- Props the free side of a robot's bending wrist joint, and houses the bearings of a gear shaft that runs through the joint's axis.
- Distances are from the wrist's centre, outward along that axis.
- Wrist body: face at 55, pilot bore 52 mm, six M6 threads on a 66 circle.
- Joint bearing: 80 x 100 x 10, from 70 to 80, pressed on before assembly. A lip seal for an 80 mm shaft runs from 61.5 to 68.5.
- Gear shaft: two bearings, 47 mm outside and 14 wide, from 55 and from 74. It goes in from outside with a 41.5 mm gear on it. A 2 mm plate on three M4 screws, 56 circle, keeps the bearings in.
- A spur wheel turns from 96 on.
- Radial load up to 6 kN; the joint swings 135° each way.
- 300 a year.

Everything here is round and concentric, so it is one turned ring of C45, 39 mm long.

A 6 mm pilot centres it in the wrist body. It has 0.06 mm of play, so friction at the face takes the radial load: six M6 screws of grade 12.9, in counterbores, press with about 16 kN each, which at a friction of 0.12 holds 11.5 kN. 6 kN at the joint bearing, 20 mm out from that face, adds only 1.2 kN to the most loaded screw.

Outside, the seal's track is ground 0.1 mm under 80 mm, so the bearing slides over it and presses on only at its own seat. An 86 mm shoulder stops it. The seal's lip must pass the ring's front edge too, and a mere 0.5 mm chamfer there can fold or cut the lip. So that edge is a taper, from the track down to 75.5 mm at the face, 4 mm long. It ends 2.5 mm short of the seal, and leaves 1.45 mm of face outside the screw holes.

Inside, a 47 mm bore seats both shaft bearings, so one cut lines them up. At the wrist end it narrows to 42 mm, as a shoulder for the inner bearing. 44 mm would let the 41.5 mm gear through more easily but fail as a shoulder: the step would be 1.5 mm high, its edge is chamfered by 0.5 mm and the bearing's corner is rounded by at least 1 mm, so no flat would be left to bear. At 42 mm up to 1 mm of flat bears, and the gear still passes with 0.25 mm all round.

The ring ends at 88, flush with the outer bearing. The keeper plate and its screw heads then reach 94, 2 mm short of the wheel.

The model, in CadQuery:

```python
"""Trunnion."""

import cadquery as cq

LEAD_IN = 0.5
SNUG = 0.015
TRACK = 0.1  # a lip seal's track is ground so much under its nominal size (h11)
PITCH = {3: 0.5, 4: 0.7, 5: 0.8, 6: 1, 8: 1.25, 10: 1.5, 12: 1.75, 16: 2, 20: 2.5}
TAP_DRILL = {3: 2.5, 4: 3.3, 5: 4.2, 6: 5, 8: 6.8, 10: 8.5, 12: 10.2, 16: 14, 20: 17.5}
CLEAR = {3: 3.4, 4: 4.5, 5: 5.5, 6: 6.6, 8: 9, 10: 11, 12: 13.5, 16: 17.5, 20: 22}
SINK = {5: 10, 6: 11, 8: 15, 10: 18, 12: 20, 16: 26}


def piloted(d):
    """A pilot that enters a bore of that size; its play grows with it."""
    return d - round(0.03 + d / 1500, 2)


START, END = 49, 88
BARREL_HALF = 55
TRUNNION_PILOT = 52
CROSS_BEARINGS = (55, 74)
TRUNNION_BEARING = 70
TRUNNION_SEAL = (80, 100, 7)
SEAL_RAMP = (75.5, 4)  # the taper that the seal's lip passes: its diameter at the face, and its length

pilot = piloted(TRUNNION_PILOT) / 2
track = (TRUNNION_SEAL[0] - TRACK) / 2
journal = (80 + SNUG) / 2
collar = 86 / 2
bore = 42 / 2  # 42 passes the shaft's gear, and leaves the inner bearing a shoulder
housing = (47 - SNUG) / 2

blank = (
    cq.Workplane("XZ")
    .polyline([
        # outside, upward
        (pilot - LEAD_IN, START),
        (pilot, START + LEAD_IN),
        (pilot, BARREL_HALF),
        (SEAL_RAMP[0] / 2, BARREL_HALF),
        (track, BARREL_HALF + SEAL_RAMP[1]),
        (track, TRUNNION_BEARING - 1),
        (journal, TRUNNION_BEARING - 1),
        (journal, TRUNNION_BEARING + 10),
        (collar - LEAD_IN, TRUNNION_BEARING + 10),
        (collar, TRUNNION_BEARING + 10 + LEAD_IN),
        (collar, END - LEAD_IN),
        (collar - LEAD_IN, END),
        # inside, downward
        (housing + LEAD_IN, END),
        (housing, END - LEAD_IN),
        (housing, CROSS_BEARINGS[0]),
        (bore + LEAD_IN, CROSS_BEARINGS[0]),
        (bore, CROSS_BEARINGS[0] - LEAD_IN),
        (bore, START + LEAD_IN),
        (bore + LEAD_IN, START),
    ])
    .close()
    .revolve(360, (0, 0), (0, 1))
)

result = (
    blank
    # trunnion screws
    .faces(">Z").workplane(origin=(0, 0, END))
    .polarArray(66 / 2, 30, 360, 6)
    .cboreHole(CLEAR[6], SINK[6], 7)
    # retainer screws: the drill goes on under the thread
    .faces(">Z").workplane(origin=(0, 0, END))
    .polarArray(56 / 2, 0, 360, 3)
    .cboreHole(TAP_DRILL[4], 4, 10, depth=10 + 3 * PITCH[4])
)
```
